A round floor robot has a moving bumper round its front half. This part closes the bumper from below and guides its travel. Heights are from the floor, radii from the robot's centre.
- Bumper shell: ends at height 21.5, radius 160 to 162.5. Six posts, 4.8 across with 1.7 pilot holes, end there too, at radius 158.2 and 20, 62 and 85 degrees each side of the nose. The shell runs back to 4 ahead of the centre.
- Chassis floor: 14 to 16.5 high. Two guide slots, 4 wide at rest and flaring rearward, start 54 ahead of the centre and 132 to each side. Beside them, 125 to each side, the floor steps down to 10 high. The chassis's outer wall stands at radius 150, or 155 round the side brushes, and a cover under the floor reaches down to 12.2 and out to radius 143.
- Travel: 4 rearward, 3 sideways.
- It must pass over 10 mm sills.
- Backing out of the dock, it rides over two sprung contacts, up to 13.8 high with corners rounded to 1 mm.
- Knocks: 0.1 J.
- 60,000 a year.

The part has to hang under the shell, slide under the chassis and clear a 10 mm sill, so its floor lies between 11.5 and 13.5. That leaves 1.5 mm over the sill and 0.5 under the chassis. From the floor's outer edge a 2 mm wall rises to the shell. I mould it in ABS: an open trough that leaves the mould without slides.

Six sleeves meet the posts. Each is counterbored 4.9 wide from below, so a 6.5 mm screw seats 2 mm under the joint and reaches 4.5 into the post.

The guide slots lie inside the ring, so a small tongue on each side carries a 4 mm peg up to 17.5, 1 mm past the slot. The inner edge is bevelled, 1.5 down over 5 mm, to press the dock's contacts down on the way out. A blunt 0.5 mm edge remains above the bevel; that it rides over the contact's rounded corner must be tried.

The model, in CadQuery:

```python
"""Bumper strip. The nose points to -x, the robot's left is -y; angles count from +x, the tail."""

from math import acos, atan2, cos, degrees, hypot, radians, sin, tan
import cadquery as cq


def polar(r, angle, centre=(0, 0)):
    return centre[0] + r * cos(radians(angle)), centre[1] + r * sin(radians(angle))


def pair(*places):
    """Each place on the left, then on the right."""
    return [(x, side * y) for x, y in places for side in SIDES]


SIDES = (-1, 1)
WALL = 2
FLOOR = 2.5
DRAFT = 0.6
BIG, SMALL = 2.6, 2.2  # thread-forming screws
CLEAR = {BIG: 2.9, SMALL: 2.5}
RADIUS = 162.5
NOSE = 14
FRONT_R = 150
BUMPER_END = -4
BUMPER_LOW = 11.5
BUMPER_SEAM = 21.5
POST_R, POST_ANGLES = 158.2, (160, 118, 95)
BUMPER_POSTS = pair(*(polar(POST_R, angle) for angle in POST_ANGLES))
PEGS = pair((-54, 132))
PEG_D = 4


def belt(a, ra, b, rb):
    """The outline of a belt round two circles (centre, radius)."""
    heading = degrees(atan2(b[1] - a[1], b[0] - a[0]))
    lean = degrees(acos((ra - rb) / hypot(b[0] - a[0], b[1] - a[1])))
    return (
        cq.Workplane("XY", origin=(0, 0, BUMPER_LOW))
        .moveTo(*polar(ra, heading - lean, a))
        .lineTo(*polar(rb, heading - lean, b))
        .threePointArc(polar(rb, heading, b), polar(rb, heading + lean, b))
        .lineTo(*polar(ra, heading + lean, a))
        .threePointArc(polar(ra, heading + 180, a), polar(ra, heading - lean, a))
        .close()
    )


def studs(d, places, z0, z1):
    """Drafted round studs from z0 to z1; d is the diameter of the small end, at z1."""
    foot = d / 2 + (z1 - z0) * tan(radians(DRAFT))
    return cq.Workplane("XY", origin=(0, 0, z0)).pushPoints(places).circle(foot).extrude(z1 - z0, taper=DRAFT)


top, seat_z = BUMPER_LOW + WALL, BUMPER_SEAM - WALL

# Its inner edge is a ramp, which presses the dock's contacts down as the robot backs off
strip = (
    cq.Workplane("XZ")
    .moveTo(FRONT_R - 2, top - 0.5)
    .lineTo(FRONT_R + 3, BUMPER_LOW)
    .lineTo(160.2, BUMPER_LOW)
    .threePointArc((161.2, 12), (161.7, 13))
    .lineTo(RADIUS, BUMPER_SEAM)
    .lineTo(RADIUS - WALL, BUMPER_SEAM)
    .lineTo(159.7, top)
    .lineTo(FRONT_R - 2.1, top)
    .close()
    .revolve(360, (0, 0), (0, 1))
)

# The ends are drafted too
low = BUMPER_LOW - 1
tail = (
    cq.Workplane("XZ")
    .polyline([
        (BUMPER_END - (BUMPER_SEAM - low) * tan(radians(DRAFT)), low),
        (200, low),
        (200, BUMPER_SEAM),
        (BUMPER_END, BUMPER_SEAM),
    ])
    .close()
    .extrude(200, both=True)
)
strip = strip.cut(tail)

# Screw posts, kept inside the outer wall
inside = cq.Workplane("XY", origin=(0, 0, top)).circle(RADIUS - 1.2).extrude(BUMPER_SEAM - top)
strip = strip.union(studs(7.4, BUMPER_POSTS, top, BUMPER_SEAM).intersect(inside))
strip = strip.cut(studs(4.9, BUMPER_POSTS, BUMPER_LOW, seat_z))
strip = strip.cut(
    cq.Workplane("XY", origin=(0, 0, seat_z))
    .pushPoints(BUMPER_POSTS)
    .circle(CLEAR[SMALL] / 2)
    .extrude(BUMPER_SEAM - seat_z)
)

# Pegs that run in the chassis's slots
x, y = PEGS[1]
tab = belt((x, y), 3.5, (x - 3, y + 10), 5).extrude(top - BUMPER_LOW)
pegs = (
    cq.Workplane("XY", origin=(0, 0, top))
    .pushPoints(PEGS)
    .circle(PEG_D / 2)
    .extrude(NOSE + FLOOR + 1 - top)
)

result = strip.union(tab).union(tab.mirror("XZ")).union(pegs)
```
